Watertight hood over a pool robot's motor, battery and board. Datum: head axis, z 0 at the floor it stands on.

- Floor: spigot of radius 58.25 with a 116 × 2.5 O-ring from z 1.2 to 4.6; six 2.9 mm screws from below, radius 68, from 0°.
- Inside: motor 36 across, to z 68, on a mount 46 across whose screw heads reach z 13; battery cradle 44 wide, to z 72, y −46 to −21, its screwed foot to y −54 below z 11; board 45 wide, y −40 to 25, seated at z 102.6 on 2.2 mm screws at (±15, −30), (0, 20.5).
- Through the wall, on 2.8 mm stems with 2.7 × 1.5 O-rings: electrodes at (±12.7, −50.8), z 99.7; charging pins at (±4.4, 41.5), z 98.5, which a plug must not reverse.
- Lamp at (0, 4.5): a 3.5 mm light pipe, glued into the wall, its 4.4 × 6 head seated at z 113.8.
- On top: switch disc, 34 across, turning 84° about (0, −25) on z 113; cap screws, 2.2 mm, at (±10.6, 18.7), (±19.6, −33.4), each in a spigot of the cap 5.4 across that enters the deck by 0.7; knot of the lifting cord, 6 across, at (0, −4), down to z 113.6.
- The top passes a shell opening 56 wide, y −45 to 58; a notch 2.8 wide at its front end, from z 73 up, takes a key.
- 3 m of water; 60 N lift; 50,000 yearly.

Motor, battery and board sit under one ABS moulding whose only large opening is at the bottom, so there is a single large joint. Its skirt has a 120.5 mm bore and slides over the O-ring, which it squeezes 20% radially. The six screw ears stand outside the skirt and share the lift at 10 N each.

The tower's sides are the weak place under pressure. Taken as a flat clamped plate, a side of 95 × 110 mm with a 2.4 mm wall sees 0.37 × 0.029 × 95² ÷ 2.4² = 17 MPa, under half of ABS's strength. Ribs stiffen the wide brim.

Screw bosses for board and cap are blind, so no screw pierces the wall. The four stems pass through bosses with O-ring glands. The charging recess is square on one side and round on the other, and slots drain it.

The deck is sunk for the switch, with a pivot post and two bumps that its spring rides over. The tower widens toward the open bottom, so the core draws downward.

CAD program (build123d, mm):

```python
"""Dry housing. z is up, +y the nose; the floor it stands on, the brief's z 0, lies at SHELL_Z = 153."""

import functools
import math
from build123d import *

WALL = 2.4
RIB = 1.4
DRAFT, FINE = 1.0, 0.6  # of walls; of ribs, bosses and bores
SMALL_PILOT = 1.7
SMALL_BOSS = 5.5
LARGE_PILOT = 2.3
LARGE_BOSS = 6.6
SHELL_Z = 153
MOTOR_Z = 165
MOUNT_R = 23
TURRET = [(12, -44, 50), (27.3, -37, 3), (23, 8, 200), (9.5, 47.5, 3)]
TOP_Z, TOP_Y, TOP_R = 271.5, -42, 305  # its deck is an arc from end to end
STEP, STEP_Z = [(17.5, -56.5, 4), (26, -39, 0), (20, -25, 0)], 244.2  # carries the electrodes
O_RING, GLAND, GLAND_Z = (116, 2.5), (2, 3.4), SHELL_Z + 1.2  # squeezed 20% between spigot and skirt, whatever the screws do
SOCKET_R = (sum(O_RING) + GLAND[0]) / 2
BRIM_R, BRIM_Z, EAR_Z = SOCKET_R + WALL, GLAND_Z + GLAND[1], SHELL_Z + 7.6
HOUSING_SCREWS = [(68, a) for a in range(0, 360, 60)]
ELECTRODE = (12.7, -50.8)
ELECTRODE_Z = 252.7
ELECTRODE_BOSS = 6.4
PORT_Y, PORT_X, PORT_Z, PORT_D = 41.5, 4.4, 251.5, 7.4
CHARGE_COLLAR = (4, 1)
CHARGE_BOSS_Z = 244.5
STEM_D = 2.8
STEM_GLAND = (5.1, 2.1)
STEM_BOSS = 7.4
FEEDS = [(s * ELECTRODE[0], ELECTRODE[1], STEP_Z - 4, 90 + s * 90) for s in (1, -1)]  # x, y, z of the boss's face; angle of the solder tag on the stem, not used here
FEEDS += [(s * PORT_X, PORT_Y, CHARGE_BOSS_Z, 90) for s in (1, -1)]
LAMP_Y, LAMP_Z, LAMP_D = 4.5, 266.8, 3.5
BOARD_Z = 254
BOARD_T = 1.6
BOARD_SCREWS = [(15, -30), (-15, -30), (0, 20.5)]
CAP_SEAT = (5.4, 0.7)  # four spigots locate it
CAP_SCREWS = [(10.6, 18.7), (19.6, -33.4)]
CORD_Y = -4
KNOT = (9, 3.2)  # pocket for the retrieval cord's knot: wide, ahead of its hole
DISC_Y = -25
DISC_R = 17
DISC_Z = 266
SWITCH_THROW = 84
TAB_T = 3
POST_D = 4.1
DETENT_AT = (16.95, 107)
DETENT_TRACK = 18.6
DETENT_BUMP = [(19.6, -4.9, 0), (17.4, -2.3, 6), (17.4, 1, 1.2), (19.6, 1.8, 0)]  # a long ramp where the spring meets it tip first
DETENT_LEAD = (9.5, 6.2)  # degrees from the nose to its bump, switched on and off


def slope(degrees):
    return math.tan(math.radians(degrees))


def polar(r, degrees):
    return r * math.cos(math.radians(degrees)), r * math.sin(math.radians(degrees))


def both(half):
    """The corners of a right half, and their mirror image."""
    return [*half, *[(-x, *rest) for x, *rest in reversed(half)]]


def sides(*spots):
    """Each spot, right and left."""
    return [(s * x, y) for x, y in spots for s in (1, -1)]


def oblong(x0, x1, y0, y1, r=0):
    (x0, x1), (y0, y1) = sorted((x0, x1)), sorted((y0, y1))
    return [(x0, y0, r), (x1, y0, r), (x1, y1, r), (x0, y1, r)]


def moved_in(corners, inset):
    """The corners after each side has moved inward: inset is one size, or one for the side after each corner."""
    count = len(corners)
    insets = inset if isinstance(inset, list) else [inset] * count
    points = [Vector(*c[:2]) for c in corners]
    hand = math.copysign(1, sum(points[k - 1].cross(points[k]).Z for k in range(count)))
    ways = [(points[(k + 1) % count] - points[k]).normalized() for k in range(count)]
    out = []
    for k, point in enumerate(points):
        turn = ways[k - 1].cross(ways[k]).Z * hand
        point = point + (ways[k] * insets[k - 1] - ways[k - 1] * insets[k]) / turn
        r = corners[k][2] and max(corners[k][2] - math.copysign(1, turn) * min(insets[k - 1], insets[k], key=abs), 0.4)
        out.append((point.X, point.Y, r))
    return out


def rounded(points, radii):
    """Lines and arcs round a closed row of points in space."""
    ends = []
    for k, (point, r) in enumerate(zip(points, radii)):
        back, on = (points[k - 1] - point).normalized(), (points[(k + 1) % len(points)] - point).normalized()
        half = math.radians(back.get_angle(on)) / 2
        ends.append((point + back * (r / math.tan(half)), point + (back + on).normalized() * (r / math.sin(half) - r), point + on * (r / math.tan(half))))
    edges = []
    for k, r in enumerate(radii):
        edges += [Edge.make_three_point_arc(*ends[k])] if r else []
        edges.append(Edge.make_line(ends[k][2], ends[(k + 1) % len(ends)][0]))
    return edges


def outline(corners, at=Plane.XY, inset=0):
    corners = moved_in(corners, inset)
    return rounded([at.from_local_coords((x, y, 0)) for x, y, _ in corners], [r for *_, r in corners])


def closed(rings):
    """The solid between rings of edges, ruled from each to the next."""
    faces = [Face(Wire(rings[0])), Face(Wire(rings[-1]))]
    for low, high in zip(rings, rings[1:]):
        for a, b in zip(low, high):
            if a.geom_type == b.geom_type == GeomType.LINE and (a % 0).cross(b % 0).length < 1e-7:
                faces.append(Face(Wire.make_polygon([a @ 0, a @ 1, b @ 1, b @ 0])))
            else:
                faces.append(Shell.make_loft([Wire([a]), Wire([b])], ruled=True).face())
    return Solid(Shell(faces))


def stepped(corners, levels, at=Plane.XY):
    """An outline drawn through levels (height, inset)."""
    return closed([outline(corners, at.offset(z), inset) for z, inset in levels])


def drafted(corners, z0, z1, draft=FINE, inset=0, at=Plane.XY):
    """An outline at z0, extruded to z1 and narrowing by the draft (one angle, or one for each side)."""
    drafts, insets = (v if isinstance(v, list) else [v] * len(corners) for v in (draft, inset))
    square = [i / math.cos(math.radians(d)) for i, d in zip(insets, drafts)]
    return stepped(corners, [(z0, square), (z1, [i + abs(z1 - z0) * slope(d) for i, d in zip(square, drafts)])], at)


def drilled(spots, d, z0, z1):
    return [peg(spot, d, z0, z1, 0) for spot in spots]


def peg(spot, d, z0, z1, draft=FINE, at=Plane.XY):
    """A boss or a cored hole of diameter d at z0, narrowing toward z1."""
    base = Plane(at.from_local_coords((*spot, z0)), at.x_dir, at.z_dir * math.copysign(1, z1 - z0))
    high = abs(z1 - z0)
    return Solid.make_cone(d / 2, d / 2 - high * slope(draft), high, base) if draft else Solid.make_cylinder(d / 2, high, base)


def rib(a, b, z0, z1, t=RIB, draft=FINE):
    """A rib from a to b that is t thick at its edge z1 and thicker toward its root z0."""
    a, b = Vector(*a), Vector(*b)
    side = (b - a).normalized().cross(Vector(0, 0, t / 2))
    return drafted([(p.X, p.Y, 0) for p in (a + side, b + side, b - side, a - side)], z1, z0, -draft)


def drum(y, z, r, half=220):
    """A cylinder across the robot."""
    return Solid.make_cylinder(r, 2 * half, Plane((-half, y, z), (0, 1, 0), (1, 0, 0)))


def spun(shape, degrees, spot=(0, 0)):
    return shape.rotate(Axis((*spot, 0), (0, 0, 1)), degrees)


def deck(rise=0):
    """All that lies under the arc of the head's top deck."""
    return drum(TOP_Y, TOP_Z - TOP_R, TOP_R + rise, 90)


def deck_z(y):
    return TOP_Z - TOP_R + math.sqrt(TOP_R ** 2 - (y - TOP_Y) ** 2)


def disc_recess(wall=0):
    """The switch's seat, open to the rear between the two ends of its throw, and to the knot's pocket in front."""
    reach, back = polar(32, SWITCH_THROW / 2 - 90), (TAB_T / 2 + 0.1) / math.sin(math.radians(SWITCH_THROW / 2))
    fan = [(0, DISC_Y + back, 0), (-reach[0], DISC_Y + back + reach[1], 0), (0, DISC_Y - 34, 0), (reach[0], DISC_Y + back + reach[1], 0)]
    knot = oblong(-KNOT[0] / 2, KNOT[0] / 2, DISC_Y, CORD_Y + KNOT[1], 2)
    sweep = [(x, DISC_Y + y, 0) for x, y in ((0, 0), polar(40, 95), polar(40, 145), polar(40, DETENT_AT[1] + SWITCH_THROW + 5))]
    seat, track = (peg((0, DISC_Y), 2 * (r + wall), DISC_Z - wall, 280, -DRAFT) for r in (DISC_R + 0.4, DETENT_TRACK))
    fan, knot, sweep = (drafted(bay, DISC_Z - wall, 280, -FINE, -wall) for bay in (fan, knot, sweep))
    return seat + [fan, knot, track & sweep]


def detent_bumps():
    """They touch the detent's nose at the two ends of the switch's throw."""
    on, off = DETENT_AT[1] + DETENT_LEAD[0], DETENT_AT[1] + SWITCH_THROW - DETENT_LEAD[1]
    return [spun(drafted(DETENT_BUMP, DISC_Z, 275), angle).translate((0, DISC_Y, 0)) & deck() for angle in (on, off)]


@functools.cache
def housing_body(wall=0):
    z0 = BRIM_Z - (1 if wall else 0)
    grown = lambda side, flare, nose: [wall - v for v in (side, side, flare, nose, flare, side, side, side)]
    with BuildPart() as body:
        add(stepped(both(TURRET), [(272, grown(0, 0, 0)), (234, grown(0.7, 2.6, 9.5)), (z0, grown(2.2, 4.1, 11))]))
        add(deck(-wall), mode=Mode.INTERSECT)
        add(drafted(both(STEP), STEP_Z - wall, z0, -DRAFT, wall))
        add(peg((0, 0), 2 * (MOUNT_R + 1.5 + WALL - wall), MOTOR_Z + 2 + WALL - wall, z0, -DRAFT))  # room for the motor's mount
        add(disc_recess(wall), mode=Mode.SUBTRACT)
        if wall:
            long, wide = PORT_D / 2 + 0.7 * wall, 2.3 + 0.6 * wall  # walls of the port and of its drains
            for corners in (oblong(-30, 30, PORT_Y - long, PORT_Y + long), oblong(-wide, wide, PORT_Y, 70)):
                add(drafted(corners, PORT_Z - wall, 275, -DRAFT), mode=Mode.SUBTRACT)
    return body.part


def hexagon(spot, flats, z0, z1):
    return drafted([(spot[0] + x, spot[1] + y, 0) for x, y in (polar(flats / math.sqrt(3), a) for a in range(0, 360, 60))], z0, z1, 0)


def port(z0, z1, inset=0):
    """The charging recess: square on the left, round on the right."""
    half = PORT_D / 2
    near, far, back, front = PORT_X - half, PORT_X + half, PORT_Y - half, PORT_Y + half
    return [drafted([(s * near, back, 1), (s * far, back, r), (s * far, front, r), (s * near, front, 1)], z0, z1, -FINE, inset)
            for s, r in ((1, half - 0.3), (-1, 1))]


ears, caps, pins = [polar(*spot) for spot in HOUSING_SCREWS], sides(*CAP_SCREWS), sides((PORT_X, PORT_Y))
board_top = BOARD_Z + BOARD_T
with BuildPart() as housing:
    add(housing_body())
    # Brim with the skirt that slides over the O-ring, its ribs and its ears
    with BuildSketch(Plane.XZ):
        Polygon((0, BRIM_Z), (SOCKET_R - 0.02, BRIM_Z), (SOCKET_R + 0.02, GLAND_Z), (SOCKET_R + 0.7, SHELL_Z), (BRIM_R, SHELL_Z),
                (BRIM_R - 0.12, BRIM_Z + WALL), (0, BRIM_Z + WALL), align=None)
    revolve()
    add([peg(spot, LARGE_BOSS + 0.2, SHELL_Z, EAR_Z) for spot in ears])
    add([rib(polar(BRIM_R - 1, a), polar(r - 1.5, a), SHELL_Z, BRIM_Z + WALL, 3) for r, a in HOUSING_SCREWS])
    add([rib(polar(10, a), polar(SOCKET_R, a), BRIM_Z + 1, BRIM_Z + 5, 1.6) for _, a in HOUSING_SCREWS])
    add([peg(spot, ELECTRODE_BOSS, ELECTRODE_Z, STEP_Z, -FINE) for spot in sides(ELECTRODE)])
    add([peg((0, DISC_Y), POST_D, DISC_Z, DISC_Z + 4.5, 0), *detent_bumps()])  # pivot and detents of the switch
    add(rib((0, 55), (0, 59.8), BRIM_Z + 1, 232, 1.6))  # keys into the shell's nose
    add(housing_body(WALL), mode=Mode.SUBTRACT)
    # Bosses under the deck; those of the screws are blind
    inside = [peg(spot, SMALL_BOSS, board_top, 275, -FINE) for spot in BOARD_SCREWS]
    inside += [peg(spot, SMALL_BOSS, deck_z(spot[1]) - 7.6, 275, -FINE) for spot in caps]
    inside.append(peg((0, LAMP_Y), LAMP_D + 3.6, LAMP_Z - 5, 275, -FINE))
    inside += [peg((x, y), STEM_BOSS, z, z + 6, -FINE) for x, y, z, _ in FEEDS]
    add(inside[0].fuse(*inside[1:]) & housing_body(WALL / 2))
    holes = drilled(BOARD_SCREWS, SMALL_PILOT, board_top, board_top + 5.8) + [peg(spot, SMALL_PILOT, deck_z(spot[1]) - 5.9, 275, 0) for spot in caps]
    holes += [peg(spot, CAP_SEAT[0] + 0.3, deck_z(spot[1]) - CAP_SEAT[1], 275, 0) for spot in caps]
    holes += drilled(ears, LARGE_PILOT, SHELL_Z, EAR_Z)
    holes += [peg((x, y), d, z, z + deep, 0) for x, y, z, _ in FEEDS for d, deep in (STEM_GLAND, (STEM_D + 0.1, ELECTRODE_Z + 1 - z))]
    holes += [*port(PORT_Z, 270), *[hexagon(spot, CHARGE_COLLAR[0] + 0.15, PORT_Z - CHARGE_COLLAR[1], PORT_Z) for spot in pins]]
    holes += [drafted(oblong(x - 0.6, x + 0.6, PORT_Y + 3, 60), PORT_Z + 0.5, 270, -FINE) for x in (1.7, -1.7)]  # they drain the port
    holes += [peg((0, LAMP_Y), LAMP_D + 0.1, 255, 275, 0), drafted(oblong(-2.5, 2.5, LAMP_Y - 3.3, LAMP_Y + 3.3, 1), LAMP_Z, 275, 0)]
    add(holes, mode=Mode.SUBTRACT)

result = housing.part
```
